Where two pieces of a robot arm are bolted together, a slot 5 mm wide runs round the seam so that a spanner can reach the bolts. This part closes the slot against dust and splashes (IP54), and must come off and go back on by hand. On each side of the slot lies a land of Ø84, at least 1.5 mm wide, with a shoulder of about Ø85 beyond it; inside the slot the bolts' washers reach out to Ø77. At one of the three seams in each arm, one land is a greased plastic ring, against which the other side turns by ±360° at up to 178°/s. We need 4,500 a year.

The part has to grip two lands, let one of them slide, and stretch over a shoulder by hand. That asks for rubber, and NBR stands the grease. It is press moulded as a closed ring, so there is no joint to leak.

The bore is 81.6 mm, 2.4 less than the lands, so it sits stretched by 2.9 % and seals radially on both. It is 8 mm wide: the 5 mm slot and 1.5 mm of land on each side. The wall is 1.8 mm as moulded, enough to cover the land's shoulder.

A plain band could creep sideways or fold into the slot. A rib 1.6 mm deep therefore stands in the slot, with 0.3 mm of play on each side. Its inside is Ø78.4 before stretching, so it clears the washers at Ø77. The rib's edges are chamfered by 0.4 mm to find the slot.

CAD program (build123d, mm):

```python
"""Band 17."""

from types import SimpleNamespace as Sizes
from build123d import *

EDGE = 0.4
COUPLING_17 = Sizes(name=17, d=85, flange=80, t=5.5, bolt=4, length=14, count=10, r=34.5, eye=8.7, twist=16, gap=5, lock=2, lock_length=6, lock_angle=81.5, seat=84, stretch=2.4, rib=1.6)
LAND = 1.5  # under each edge of a band
BAND_WALL, BAND_PLAY = 0.6, 0.3  # as moulded: what stands over the seat, and the rib's play on each side in the slot


def outline(*corners):
    """A half section as (radius, z) points, from corners (diameter, z) or (diameter, z, chamfer)."""
    points, spots = [], [Vector(c[0] / 2, c[1]) for c in corners]
    for n, (corner, here) in enumerate(zip(corners, spots)):
        beside = (spots[n - 1], spots[(n + 1) % len(spots)])
        points += [here + (p - here).normalized() * corner[2] for p in beside] if len(corner) > 2 else [here]
    return [(p.X, p.Y) for p in points]


def revolved(points, mode=Mode.ADD, coves=None):
    """Revolves a half section about z. coves: {index of a point: radius of the arc that ends there}."""
    with BuildSketch(Plane.XZ) as half:
        with BuildLine():
            for n, point in enumerate(points):
                if coves and n in coves:
                    RadiusArc(points[n - 1], point, coves[n])
                else:
                    Line(points[n - 1], point)
        make_face()
    revolve(half.sketch, Axis.Z, mode=mode)


def band_outline(c):
    """As moulded, with z = 0 at one side of the slot, where the first land ends. Stretched by 2 to 3 %, it seals on a land under each edge; its rib stands in the slot, where it locates the band and keeps it from folding in."""
    bore, d, far = c.seat - c.stretch, c.seat + 2 * BAND_WALL, c.gap - BAND_PLAY
    rib = bore - 2 * c.rib
    return outline((bore, -LAND), (d, -LAND), (d, c.gap + LAND), (bore, c.gap + LAND), (bore, far), (rib, far, EDGE), (rib, BAND_PLAY, EDGE), (bore, BAND_PLAY))


c = COUPLING_17

with BuildPart() as part:
    revolved(band_outline(c))

result = part.part
```
